Please design the removable front cover of a hospital cart's cabinet. Datum: cart's middle (x, y; front is -y) and floor (z), in mm.

- The side walls start at x = ±171.6. Match their outline: upright front at y = -303; upper corner at z = 876, R88, onto a top rising 10.5 degrees; lower corner at z = 328, R70, then 45 degrees down to (-255, 280), R50.
- The top cover begins at y = -251.4. Its raised band, 6 high, 246 wide on top and 280 at its foot, must run on down the front to about z = 658.
- A button plate of 236 x 114 is bonded behind the cover, centred at z = 744. Its buttons need x ±76, z 715 to 780.
- The frame's lip has M4 threads that start at x = ±138, y = -271, z = 300.75, square to the slope. It lies 3.35 behind the outer surface.

Ribs added later take pushes, and pegs in two blocks, also bonded on later, hook the cover's upper part into the frame. The cover is wiped with disinfectant. 100 a year.

A large, shallow shell at 100 a year suits vacuum forming, with one cheap tool. I take ABS with a 3.2 mm wall, which leaves 0.15 mm to the frame's lip.

The cover has no side walls. It is a curved sheet, 342 mm wide and 57 mm deep, cut off at y = -252 above and below. Both cut edges lie within the corner radii, so every surface still leans more than 20 degrees to the draw and the sheet leaves the tool freely. The band's flanks climb 6 mm over 17 mm, which also releases.

The window is routed after forming: 218 x 100 mm with 6 mm corners. It clears the buttons and leaves 9 mm at the sides and 7 mm above and below to bond the button plate. Two 4.5 mm holes, square to the lower slope, take the M4 screws.

The part in OpenSCAD (millimetres):

```openscad
// Front cover.

$fn = 192;
eps = 0.01;

FRONT_Y = -303;
REAR_Y = 266;
// corners of the cabinet's side outline, clockwise: y, z, radius
RIM = [[FRONT_Y, 876, 88], [95, 950, 120], [REAR_Y, 882, 25], [REAR_Y, 270, 25], [160, 220, 90], [-255, 280, 50], [FRONT_Y, 328, 70]];
MIDDLE_X = 171;
COVER_WALL = 3.2;
DECK_Y = -252;  // seam between front cover and deck
// raised band over the front and the deck
BAND_H = 6;
BAND_TOP = 123;
BAND_FOOT = 140;
BAND_Z = 658;
BAND_R = 28;
RECESS_W = 218;
RECESS_H = 100;
RECESS_R = 6;
RECESS_Z = 744;
// front cover's screws, measured up its bottom slope
LOW_SCREW_X = 138;
LOW_SCREW_UP = 26;
CLEAR_M4 = 4.5;

function unit(v) = v / norm(v);
function spot(c) = [c[0], c[1]];
function way(corners, i) =
    let (n = len(corners))
    unit(spot(corners[(i + 1) % n]) - spot(corners[(i + n) % n]));

// The points of a closed clockwise outline from [u, v, radius] corners.
function outline(corners) = [
    for (k = [0 : len(corners) - 1])
        let (
            p = spot(corners[k]),
            r = corners[k][2],
            a = -way(corners, k - 1),
            b = way(corners, k),
            half = acos(a * b) / 2,
            centre = p + unit(a + b) * r / sin(half),
            start = atan2(-a[0], a[1]),
            turn = 180 - 2 * half,
            steps = r > 0 ? $fn / 4 : 0
        )
        for (i = [0 : steps])
            steps == 0 ? p
                : let (t = start - turn * i / steps) centre + r * [cos(t), sin(t)]
];

// The clockwise outline moved inward: by one distance, or by one for each side.
function inset(corners, by) =
    let (n = len(corners))
    [
        for (i = [0 : n - 1])
            let (
                a = way(corners, i - 1),
                b = way(corners, i),
                before = is_list(by) ? by[(i + n - 1) % n] : by,
                after = is_list(by) ? by[i] : by,
                shift = (b * before - a * after) / (a[1] * b[0] - a[0] * b[1])
            )
            [corners[i][0] + shift[0], corners[i][1] + shift[1],
             max(corners[i][2] - (before + after) / 2, 0)]
    ];

// Extrudes a y-z profile to both sides of the cabinet's middle.
module across(half)
    rotate([90, 0, 90])
        linear_extrude(2 * half, center = true)
            children();

// Extrudes an x-z profile from y to the rear.
module facing(y, depth)
    translate([0, y + depth, 0])
        rotate([90, 0, 0])
            linear_extrude(depth)
                children();

module over_top(corners, half)
    across(half)
        intersection() {
            polygon(outline(corners));
            translate([-500, RECESS_Z]) square([1000, 500]);
        }

module tongue(y, w) {
    z = BAND_Z + BAND_FOOT - w;
    r = BAND_R + w - BAND_FOOT;
    facing(y, 10)
        polygon(outline([[-w, RECESS_Z, 0], [w, RECESS_Z, 0], [w, z, r], [-w, z, r]]));
}

module band(wall) {
    slope = BAND_H / (BAND_FOOT - BAND_TOP);
    creep = wall * tan(atan(slope) / 2);
    top = BAND_TOP - creep;
    foot = BAND_FOOT - creep + 1 / slope;
    up = wall - BAND_H;
    down = wall + 1;
    hull() {
        over_top(inset(RIM, [up, down, down, down, down, down, up]), top);
        over_top(inset(RIM, down), foot);
        tongue(FRONT_Y + up, top);
        tongue(FRONT_Y + down, foot);
    }
}

// The blue middle of the cabinet with its raised band, as a solid; with wall, the room inside.
module middle_body(wall = 0, half = MIDDLE_X) {
    across(half) polygon(outline(inset(RIM, wall)));
    band(wall);
}

module low_screw_holes() {
    up = way(RIM, 5);
    at = spot(RIM[5]) + up * LOW_SCREW_UP;
    for (x = [-LOW_SCREW_X, LOW_SCREW_X])
        translate([x, at[0], at[1]])
            rotate([-atan2(up[1], -up[0]), 0, 0])
                translate([0, 0, -1])
                    cylinder(d = CLEAR_M4, h = COVER_WALL + 1.5);
}

module control_window()
    translate([0, RECESS_Z])
        offset(r = RECESS_R)
            square([RECESS_W - 2 * RECESS_R, RECESS_H - 2 * RECESS_R], center = true);

difference() {
    intersection() {
        middle_body();
        translate([-MIDDLE_X - 5, DECK_Y - 100, 200])
            cube([2 * MIDDLE_X + 10, 100, 800]);
    }
    middle_body(COVER_WALL, MIDDLE_X + 5);
    facing(FRONT_Y - 20, 30) control_window();
    low_screw_holes();
}
```
